In the compensation cup of a small hydraulic damper, something must float between oil above and air below and keep them apart. The cup is aluminium, 19 mm in bore and 23 mm deep. With the rod out, 3 mm of oil stand above the part and the air is at 15 bar. Each full stroke pushes 1.9 ml of oil in, which moves the part 6.6 mm. Air pressure must stay below the 60 bar of the charging valve, also in a quick stroke and with oil at 60 °C. Pressures on both sides are nearly equal. Two hundred a year are needed.

Air volume is what is short. A part 9 mm long guides well in a 19 mm bore but leaves only 3.1 ml of air, and a quick stroke would take 15 bar to about 57 bar, before any heat. So I hollow it from the air side, 13.5 mm across and 7.5 mm deep. That gives 4.2 ml and about 36 bar, or an estimated 52 bar with hot oil.

The floor and the wall behind the seal groove are then 1.5 mm, enough with nearly equal pressures. An O-ring of 1.5 mm cord lies in a groove whose floor is 1.25 mm from the cup's bore, squeezed by 17 %.

Acetal slides on aluminium without scoring it, and is light. It grows more than the cup, about 0.07 mm in diameter over 40 °C, so I turn it to 18.84 mm: 0.16 mm of play, and it still floats hot. It is turned from rod.

The part in CadQuery (millimetres):

```python
"""Separator."""

import cadquery as cq

CUP_BORE = 19
SEPARATOR_THICK, AIR_RECESS = 9, (13.5, 7.5)


def groove(r, d, z0, z1):
    """The corners of a groove of diameter d in a round of radius r."""
    return [(r, z0), (d / 2, z0), (d / 2, z1), (r, z1)]


SEPARATOR_R, SEPARATOR_GROOVE = CUP_BORE / 2 - 0.08, (16.5, 3.5, 5.5)
SEPARATOR = [(0, AIR_RECESS[1]), (AIR_RECESS[0] / 2, AIR_RECESS[1]), (AIR_RECESS[0] / 2, 0), (SEPARATOR_R - 0.4, 0), (SEPARATOR_R, 0.4), *groove(SEPARATOR_R, *SEPARATOR_GROOVE),
             (SEPARATOR_R, SEPARATOR_THICK - 0.4), (SEPARATOR_R - 0.4, SEPARATOR_THICK), (0, SEPARATOR_THICK)]

result = cq.Workplane("XZ").polyline(SEPARATOR).close().revolve(360, (0, 0), (0, 1))
```
